A belt's return wheel must be drawn back to tension the belt, then clamped. Design the small piece under the wheel that carries its axle along.

Take z = 0 on top of the seat plate, x toward the belt's long run and y = 0 on its centreline.

- The seat plate is 6 mm thick. Its window runs from x -26 to 10, 13 mm wide, with 3 mm corner radii. Nothing may stand below the plate.
- The wheel's core stands at x = -2 on z = 0. Its 25 mm flange starts at z = 1.5.
- An M5 axle screw comes down through the core and ends at z = -5.5. No spanner can reach below.
- An M3 draw screw comes from behind at z = 4.5, through a wall whose inner face is at x = -23.5.
- Travel is 1.5 mm each way.

The belt pulls with 418 N. Quantity: 900 a year.

With no access from below, this piece must be the axle's nut and must not turn. An L-shaped slide in 6061 does both, and its whole profile is milled from the side in one outline.

The foot is 26 mm long and 12.8 mm wide, so it runs in the 13 mm window with 0.1 mm at each side and cannot rotate. It is 5.5 mm thick: the M5 screw uses the full thread, and the foot stays 0.5 mm inside the plate.

The upright rises to z = 9 and carries the M3 thread at 4.5. Its flat front stands 1 mm behind the wheel's flange; the radius at its root reaches under the flange's edge and leaves 0.3 mm there. Its back is 2.5 mm from the wall, so 1 mm remains at the end of the 1.5 mm travel.

Over 5.5 mm of M3 thread the belt's pull gives about 418 / 26 = 16 MPa in shear. A 3.5 mm radius strengthens the inside corner.

The model, in CadQuery:

```python
"""Idler slide. Its foot runs in the seat's window and is the nut of the idler's axle."""

import cadquery as cq

IDLER_X = -2
DRAW_Z = 4.5
IDLER_SLIDE_X = (-21, 5)
IDLER_SLIDE_W = 12.8
IDLER_SLIDE_T = 5.5

(back, front), t = IDLER_SLIDE_X, IDLER_SLIDE_T

result = (
    cq.Workplane("XZ")
    .polyline([(back, -t), (front, -t), (front, 0), (back + t, 0), (back + t, 2 * DRAW_Z), (back, 2 * DRAW_Z)])
    .close()
    .extrude(IDLER_SLIDE_W / 2, both=True)
    .edges(cq.selectors.NearestToPointSelector((back + t, 0, 0)))
    .fillet(3.5)
    .copyWorkplane(cq.Workplane("XY", origin=(IDLER_X, 0, 0)))
    .circle(5 / 2)
    .cutBlind(-t)
    .copyWorkplane(cq.Workplane("YZ", origin=(back, 0, DRAW_Z)))
    .circle(3 / 2)
    .cutBlind(t)
)
```
